Close the top of a toy's gearbox and carry its upper bearings. Datum in mm: x from the nose, y from the middle, z from the floor.

The case's rim is at z 38.5: x 33.4 to 91.6, y ±11.8, with a bulge to y 21.6 between x 62 and 80, from where it slants to y 6 at x 91.6. Its three bosses, at (40.5, ±13.6) and (78, −13.6), have 3.6 mm spigots 0.8 high, with 1.8 mm holes.

- Motor: x 35 to 60, top at z 46, solder tags upward at its front end. On its axis, at y 0 and z 38.5, stand two bearing bosses: 10 mm across and 2 mm long in front, 6 mm across and 1.6 mm long behind.
- Spindle at (73, 0): 2 mm end up to z 47.9, gear up to z 43.9; its tip must stand free.
- Fixed pin at (73, 11): 2 mm, top at z 45.2, gear up to z 35.2.
- Mast at (83, 0): 2.5 mm, gear up to z 43, then a spring and a 5 mm collar up to z 50. It brings 5 N sideways.
- Two 3 mm LEDs at z 54, at (48, 0) and (66, −5); their leads and the motor's two, all 0.9 mm thick, run aft past the mast, three on each side.

200,000 a year.

Every bearing here is slow and lightly loaded, so greased holes in the moulding itself will do, and ABS keeps them in line. It is injection moulded, parted on the rim.

The lid's skin is 1.3 mm thick at z 46.1, just above the motor. Over the mast it rises into a tower for spring and collar, with a 3 mm long bearing on top. The tower's wall also reaches down to 0.6 mm above the mast gear, so the gear cannot climb out of mesh. A boss comes down to z 44.3 for the spindle, whose end passes through. A longer one reaches z 35.6, steadies the pin and limits its gear's play.

Three ears drop over the spigots, which locate the lid before 2.3 mm tapping screws hold it. A window lets the motor's tags through. Two slit sockets seat the LEDs, whose flanges have 0.06 mm of play and are glued in, and two forks keep the leads off the mast.

The part in CadQuery (millimetres):

```python
"""Gearbox lid."""

import math
import cadquery as cq

DRAFT = 1  # degrees
CORE_DRAFT = 0.6  # degrees, on ribs, bosses and bores
TURN_X = 73  # turntable and spindle
MAST_X = 83
SHAFT_D = 2
JOURNAL_D = 2.5
GEAR_PLAY = 0.1
AXLE_PLAY = 0.2
MODULE = 0.5
LAY_PINION = (11, 0.3, 1, 1.35)
SPINDLE_WHEEL = (33, -0.3, 1.1, 1.25)  # contact ratio 1.5, and 1.2 with all the bearings' play taken up
FACE, PINION_FACE, LAY_HUB, END_PLAY = 2.5, 4, 1.2, 0.2
LAY_Y = MODULE * (LAY_PINION[0] + SPINDLE_WHEEL[0]) / 2
LAY_WHEEL_Z = 31.5
MAST_PINION_Z = 39.9
MAST_WHEEL_Z = 40.5
CASE_WALL = 1.3
MOTOR_Z = 38.5
LID_Z = 46.1
TOWER_Z = 50.9
TOWER_R = 3.3
MOTOR_X = 60
MOTOR_L = 25
MOTOR_PLAY = 0.3  # between the can and the case's front wall
CASE_FRONT = MOTOR_X - MOTOR_L - MOTOR_PLAY - CASE_WALL
CASE = ((CASE_FRONT, -11.8, 2), (CASE_FRONT, 11.8, 2), (62.2, 11.8), (62.2, 21.6, 8.5), (79.5, 21.6, 8.5), (91.6, 6, 4), (91.6, -11.8, 6))
LID_SCREWS, LID_EAR = ((40.5, 13.6), (40.5, -13.6), (78, -13.6)), 2.6
CLEAR_R = 1.25
PIN_Z = 25.2
PIN_L = 20
FORK_X, FORK_Y, FORK_L, FORK_SLOT, FORK_H = 77.5, 9.2, 3, 1, 4.2  # they keep the leads off the mast
LAMPS, LAMP_Z = ((48, 0), (66, -5)), 54  # on the gearbox lid


def outline(corners, z):
    """A closed wire at height z through corners (u, v) or (u, v, radius)."""
    marks = []
    for k, corner in enumerate(corners):
        at = cq.Vector(*corner[:2])
        if len(corner) == 2:
            marks.append((at,))
            continue
        back, on = ((cq.Vector(*corners[i % len(corners)][:2]) - at).normalized() for i in (k - 1, k + 1))
        half = back.getAngle(on) / 2
        run = corner[2] / math.tan(half)
        marks.append((at + back * run, at + (back + on).normalized() * (corner[2] * (1 / math.sin(half) - 1)), at + on * run))
    wire = cq.Workplane(origin=(0, 0, z)).moveTo(marks[-1][-1].x, marks[-1][-1].y)
    for mark in marks:
        wire = wire.lineTo(mark[0].x, mark[0].y)
        if len(mark) == 3:
            wire = wire.threePointArc((mark[1].x, mark[1].y), (mark[2].x, mark[2].y))
    return wire.close().val()


def inset(corners, gap):
    """The corners with each edge moved inward by the gap."""
    at = [cq.Vector(*corner[:2]) for corner in corners]
    sense = math.copysign(1, sum(a.cross(b).z for a, b in zip(at, at[1:] + at[:1])))
    inward = [cq.Vector(0, 0, sense).cross(b - a).normalized() for a, b in zip(at, at[1:] + at[:1])]
    moved = []
    for k, corner in enumerate(corners):
        m, n = inward[k - 1], inward[k]
        turn = m.cross(n).z
        point = (corner[0] + gap * (n.y - m.y) / turn, corner[1] + gap * (m.x - n.x) / turn)
        moved.append(point + tuple(max(r - math.copysign(1, turn * sense) * gap, 0.4) for r in corner[2:]))
    return moved


def oblong(u0, u1, v0, v1, *radius):
    return [(u0, v0, *radius), (u0, v1, *radius), (u1, v1, *radius), (u1, v0, *radius)]


def prism(corners, start, end, draft):
    """The outline at start, drawn to end; it narrows by the draft."""
    small = inset(corners, abs(end - start) * math.tan(math.radians(draft)))
    return cq.Workplane(obj=cq.Solid.makeLoft([outline(corners, start), outline(small, end)], True))


def post(x, y, radius, start, end, draft):
    """A round of that radius at start, drawn to end; it narrows by the draft."""
    length = abs(end - start)
    tip = radius - length * math.tan(math.radians(draft))
    return cq.Workplane(obj=cq.Solid.makeCone(radius, tip, length, cq.Vector(x, y, start), cq.Vector(0, 0, end - start)))


def bore(x, y, diameter, start, end, draft=0, lead=0.2):
    """A hole with a lead-in at its start; with draft it has its size at the end."""
    r = diameter / 2
    mouth = r + (end - start) * math.tan(math.radians(draft))
    return (
        cq.Workplane("XZ", origin=(x, y, 0))
        .polyline([(0, start - 1), (mouth + lead, start - 1), (mouth + lead, start), (mouth, start + 1.5 * lead), (r, end), (0, end)])
        .close()
        .revolve(360, (0, 0, 0), (0, 1, 0))
    )


SPRING_Z = MAST_WHEEL_Z + FACE
LID_TOP = LID_Z + CASE_WALL


def motor_seat(radius, start, end):
    """For one of the motor's two bearing bosses."""
    return cq.Workplane("YZ", origin=(MOTOR_X + start, 0, MOTOR_Z)).circle(radius).extrude(end - start)


def bulkhead(end):
    return prism(oblong(MOTOR_X + 0.15, MOTOR_X + 1.35, -11, 11), MOTOR_Z, end, -0.5)


top, lay_top, spindle_top = LID_TOP, LAY_WHEEL_Z + FACE + LAY_HUB + 2 * END_PLAY, MAST_PINION_Z + PINION_FACE + 2 * END_PLAY

lid = (
    prism(CASE, MOTOR_Z, top, CORE_DRAFT)
    .union(post(MAST_X, 0, TOWER_R + CASE_WALL, LID_Z, TOWER_Z + CASE_WALL, DRAFT))
    .union(cq.Workplane(origin=(0, 0, MOTOR_Z)).pushPoints(LID_SCREWS).circle(2.9).extrude(LID_EAR))
)
for x, y in LID_SCREWS:
    lid = lid.cut(post(x, y, 2.35, MOTOR_Z + LID_EAR, top + 1, -CORE_DRAFT))

lid = (
    lid.cut(prism(inset(CASE, CASE_WALL + 0.1), MOTOR_Z - 0.001, LID_Z, CORE_DRAFT))
    .union(post(MAST_X, 0, TOWER_R + CASE_WALL, LID_Z + 0.3, SPRING_Z + 3 * END_PLAY, DRAFT))  # it keeps the mast gear in mesh
    .cut(post(MAST_X, 0, TOWER_R, SPRING_Z, TOWER_Z, DRAFT))
    .union(bulkhead(LID_Z + 0.3))
    .union(cq.Workplane(origin=(TURN_X, 0, spindle_top)).circle(2.3).extrude(LID_Z + 0.3 - spindle_top))
    .union(post(TURN_X, LAY_Y, 2.1, lay_top, LID_Z + 0.3, -CORE_DRAFT))
    .union(cq.Workplane(origin=(MAST_X, 0, TOWER_Z + 1)).circle(2.5).extrude(2))
)

for y in (FORK_Y, -FORK_Y):
    for way in (1, -1):
        prong = oblong(FORK_X - FORK_L / 2, FORK_X + FORK_L / 2, y + way * FORK_SLOT / 2, y + way * (FORK_SLOT / 2 + 1.1), 0.4)
        lid = lid.union(prism(prong, top - 0.3, top + FORK_H, CORE_DRAFT))

for x, y in LAMPS:  # sockets, slit for the leads
    socket = (
        post(x, y, 3, top - 0.3, LAMP_Z + 1, CORE_DRAFT)
        .cut(post(x, y, 1.65, top, LAMP_Z + 2, -CORE_DRAFT))
        .cut(cq.Workplane(origin=(x, y, LAMP_Z)).circle(1.93).extrude(2))
        .cut(prism(oblong(x, x + 4, y - 1.3, y + 1.3), top, LAMP_Z + 2, -CORE_DRAFT))
    )
    lid = lid.union(socket)

screw_holes = cq.Workplane(origin=(0, 0, MOTOR_Z - 1)).pushPoints(LID_SCREWS)
tag_slot = (
    cq.Workplane(origin=(MOTOR_X - MOTOR_L + 2.5, 0, LID_Z - 1))
    .rect(4.2, 12)
    .extrude(top - LID_Z + 2)
    .edges("|Z")
    .fillet(0.8)
)
lid = (
    lid.cut(bore(TURN_X, 0, SHAFT_D + GEAR_PLAY, spindle_top, top + 1))
    .cut(bore(MAST_X, 0, JOURNAL_D + AXLE_PLAY, TOWER_Z, TOWER_Z + 4))
    .cut(bore(TURN_X, LAY_Y, SHAFT_D + 0.04, lay_top, PIN_Z + PIN_L + 0.3, CORE_DRAFT))
    .cut(screw_holes.circle(CLEAR_R).extrude(4, combine=False))
    .cut(cq.Workplane(origin=(0, 0, MOTOR_Z - 1)).pushPoints(LID_SCREWS).circle(1.88).extrude(1.9))
    .cut(motor_seat(3.05, -0.5, 2))
    .cut(motor_seat(5.05, -MOTOR_L - 3, -MOTOR_L + 0.5))
    .cut(tag_slot)  # for the motor's tags
)

result = lid
```
